Pilots tape or strap an action camera of up to 100 g on top of their racing quadcopter. This part is the platform under it. It floats on four soft rubber dampers above the roof.

What it has to meet, measured from its centre:
- Damper axes at ±19.25 mm across and ±18.75 mm along. Each damper has a 6.8 mm neck, 1.6 mm long, between a ball below and a 9 mm lip above, and both need a full seat.
- Up to 3 N from the camera in hard turns.
- Side fins stand 26 mm to each side. At this part's level the canopy begins 28 mm ahead and the antenna 40 mm behind. The flight camera's upright board, 32 mm wide with corners of 3.5 mm radius, leans back when it is tilted, and its top edge then comes as near as 21.4 mm ahead. It must touch none of them.
- Screw heads on the roof come within 4.4 mm of its underside.
- As light as is practical, for outdoor use. 3,000 a year.

The dampers' 1.6 mm necks call for sheet of that thickness, flat on both sides. Glass-epoxy is stiff and light at that gauge, and the deck is routed and drilled like a bare circuit board, with no tool of its own.

Each corner is a round eye of 4.8 mm radius about a 6.8 mm hole. That gives the damper's 9 mm lip a full seat and leaves a 1.4 mm ring of laminate. Over the eyes the deck measures 48.1 x 47.1 mm, so about 2 mm remains to each fin.

Front and rear edges are drawn in to a waist 14 mm from the centre. At the front this lets the flight camera's board lean back between the eyes: 7.4 mm remains at the waist, and about 1 mm, at rest, between the board's corners and the eyes. Four triangular windows take out material between the load paths. What stays is a cross of struts at least 5.5 mm wide between the eyes, a 4.2 mm strip at front and rear, and a 6 mm strip along each side, over which a band or tape can grip. Window corners are rounded to at least 0.9 mm for the cutter. There is a 4 mm hole in the middle.

The part in build123d (millimetres):

```python
"""Camera deck."""

import math
from build123d import *

PLATE_T = 1.6
CORNER_R = 0.9  # the router leaves the inside corners round
DAMPER_X = 19.25
DAMPER_Y = 18.75
DAMPER_NECK = 6.8
DECK_EYE, DECK_SIDE, DECK_WAIST, DECK_HOLE = 4.8, 22, 14, 4
SIDES = (1, -1)


def rounded(points):
    """A face through corners (x, y) or (x, y, radius)."""
    path = []
    for before, corner, after in zip(points[-1:] + points[:-1], points, points[1:] + points[:1]):
        at, radius = Vector(*corner[:2]), corner[2] if len(corner) > 2 else 0
        back, ahead = (Vector(*before[:2]) - at).normalized(), (Vector(*after[:2]) - at).normalized()
        half = math.acos(back.dot(ahead)) / 2
        reach, middle = radius / math.tan(half), (back + ahead).normalized() * (radius / math.sin(half) - radius)
        path.append((at + back * reach, at + middle, at + ahead * reach) if radius else (at,))
    edges = [Edge.make_three_point_arc(*arc) for arc in path if len(arc) == 3]
    edges += [Edge.make_line(a[-1], b[0]) for a, b in zip(path, path[1:] + path[:1])]
    face = Face(Wire(edges))
    return face if face.normal_at().Z > 0 else -face


def both_sides(half):
    """A whole outline from its +x half."""
    return half + [(-x, *rest) for x, *rest in reversed(half) if x]


with BuildPart() as deck:
    with BuildSketch():
        half = [(7, DECK_WAIST, 3), (DAMPER_X - 3, DAMPER_Y + 2), (DECK_SIDE, DAMPER_Y), (DECK_SIDE, -DAMPER_Y), (DAMPER_X - 3, -DAMPER_Y - 2), (7, -DECK_WAIST, 3)]
        add(rounded(both_sides(half)))
        with GridLocations(2 * DAMPER_X, 2 * DAMPER_Y, 2, 2):
            Circle(DECK_EYE)
            Circle(DAMPER_NECK / 2, mode=Mode.SUBTRACT)
        for s in SIDES:
            add(rounded([(s * 4.5, 0, 3), (s * 16, 12.5, CORNER_R), (s * 16, -12.5, CORNER_R)]), mode=Mode.SUBTRACT)
            add(rounded([(0, s * 4.6, 2), (6, s * 9.8, CORNER_R), (-6, s * 9.8, CORNER_R)]), mode=Mode.SUBTRACT)
        Circle(DECK_HOLE / 2, mode=Mode.SUBTRACT)
    extrude(amount=PLATE_T)

result = deck.part
```
